Lid for the top of the robot's camera head, the highest fixed surface on the machine and fully in the rain.

It closes an aluminium sleeve 104 × 112 mm with 6 mm outside corners and 3 mm walls. The sleeve has four M3 threads, 9 mm deep, at ±46.5 and ±50.5 from its centre; the larger number runs along the 112 mm side. A foam gasket lies on the rim, 1.5 mm thick when free. Spacers at the screws, 6 mm across, hold it at 1 mm. Camera pods tilt past both long sides, 6.5 mm from the sleeve, so nothing may stick out there. People will put a hand on the lid and lean: allow 200 N in the middle. It comes off for service, and its edges must be safe to touch. Quantity: 100 a year.

The gasket sets the stiffness: its squeeze is only 0.5 mm, so the lid must stay flat between screws 101 mm apart. A 5 mm plate of 6061-T6, taken as a strip across that span, gives 0.06 mm under 200 N. The spacers hold only the corners, so the strip's two ends sag as well: each, taken as a strip 56 mm wide over 93 mm with 100 N, gives 0.04 mm more. The sum, 0.1 mm, is a fifth of the squeeze.

The outline is the sleeve's own, 104 × 112 with 6 mm corners, so nothing stands out toward the pods. It is laser cut from plate, with no tool to pay for. The mill then rounds the top edge to 2 mm, makes the four holes and, with the plate turned over, chamfers the lower edge.

The screws are countersunk so that no head catches a hand or dams up water; only their sockets hold a drop. The gasket runs outside them, so rain that creeps under a bare head would go down its hole into the camera head. Each head is therefore bedded in neutral-cure silicone, which doesn't attack the aluminium. Every time the lid has been off, the countersinks are wiped clean and the heads bedded afresh. Their centres are 5.5 mm from the edges, and a head 6.7 mm across just touches the 2 mm rounding at the corner. Below the rounding 2.7 mm of straight edge remains. The underside is left flat for gasket and spacers. The laser leaves its outer edge sharp, and a hand meets it when the lid comes off, so it is chamfered by 0.3 mm all round before painting. The spacers stand 2.5 mm in from the edge, clear of the chamfer. At the very rim the gap grows to 1.3 mm, which the 1.5 mm foam still fills. The lid is painted.

The part in CadQuery (millimetres):

```python
"""Head lid."""

import cadquery as cq

HEAD_W = 104
HEAD_L = 112
HEAD_CORNER = 6
HEAD_PLATE = 5
HEAD_PORT = (46.5, 50.5)
EDGE_BREAK = 0.3  # a hand meets the lower edge when the lid comes off
CLEAR = {3: 3.4, 4: 4.5, 5: 5.5, 6: 6.6, 8: 9}
SINK = {3: 6.72, 4: 8.96}  # heads of ISO 10642

lid = (
    cq.Workplane("XY")
    .box(HEAD_W, HEAD_L, HEAD_PLATE, centered=(True, True, False))
    .edges("|Z").fillet(HEAD_CORNER)
    .faces(">Z").edges().fillet(2)
    .faces("<Z").edges().chamfer(EDGE_BREAK)
    .faces(">Z").workplane(origin=(0, 0, HEAD_PLATE))
    .rarray(2 * HEAD_PORT[0], 2 * HEAD_PORT[1], 2, 2)
    .cskHole(CLEAR[3], SINK[3], 90)  # inside the gasket, so the heads are bedded in sealant
)

result = lid
```
